We need 16,000 of these a year. Each one drives a plastic fan wheel from a motor shaft and must come off again for service.

Measure from the shaft's shoulder, outward along the axis. The shoulder is 12 mm across. Beyond it the shaft is 10 mm, ends at 22.5 mm, and has a flat 4.5 mm from the axis that starts at 1.5 mm. The wheel must sit at a fixed distance from the shoulder.

An elastomer cushion will be moulded round the piece from 8 to 18.5 mm, inside a wheel disc with a 28 mm bore. The stretch from 0 to 8 mm stays free and can be reached from the side with a key.

The torque is at most 0.53 N·m, at 1,350 rpm. The wheel puts about 2.5 N on it. Air is indoor and sometimes damp. The wheel is balanced, so the bore must run true.

A bore that runs true and a seat square to it come most easily from one chucking. I turn the hub from free-cutting steel bar, ream the 10 mm bore to H7 and knurl the outside in that setup. Cross drilling, tapping and zinc plating follow, with the bore plugged.

The inner end stands against the shaft's shoulder and sets the wheel's place. A 0.3 mm countersink lets it seat fully.

The free 8 mm is a collar of 20 mm diameter. Its 5 mm wall gives an M4 set screw about seven turns of thread. The screw sits 4 mm from the shoulder and bears on the shaft's flat, so it holds the torque and doesn't raise a burr that would block removal.

Under the cushion the hub is 16 mm across, leaving 6 mm of elastomer to the disc's bore. The torque makes 0.53 / 0.008 = 66 N there, or 0.13 MPa over the surface, and the knurl adds grip.

The model, in CadQuery:

```python
"""Hub. The shaft's shoulder is at z = -9.5, and z points outward along the shaft."""

import cadquery as cq

SHAFT_D = 10
HUB_D, HUB_COLLAR, HUB_Z, HUB_LEAD, SET_SCREW_Z = 16, 20, (-9.5, -1.5, 11), 0.3, -5.5

start, shoulder, end = HUB_Z
hub = (  # knurled under the cushion
    cq.Workplane("XY", origin=(0, 0, start))
    .circle(HUB_COLLAR / 2)
    .extrude(shoulder - start)
    .faces(">Z")
    .workplane()
    .circle(HUB_D / 2)
    .extrude(end - shoulder)
    .faces(">Z")
    .edges()
    .chamfer(0.5)
    .faces(">Z")
    .workplane()
    .hole(SHAFT_D)  # H7, for the motor's 10 mm shaft
    .faces("<Z")
    .edges(cq.selectors.RadiusNthSelector(0))
    .chamfer(HUB_LEAD)
)
set_screw = (  # tapped M4
    cq.Workplane("YZ", origin=(0, 0, SET_SCREW_Z)).circle(4 / 2).extrude(HUB_COLLAR)
)

result = hub.cut(set_screw)
```
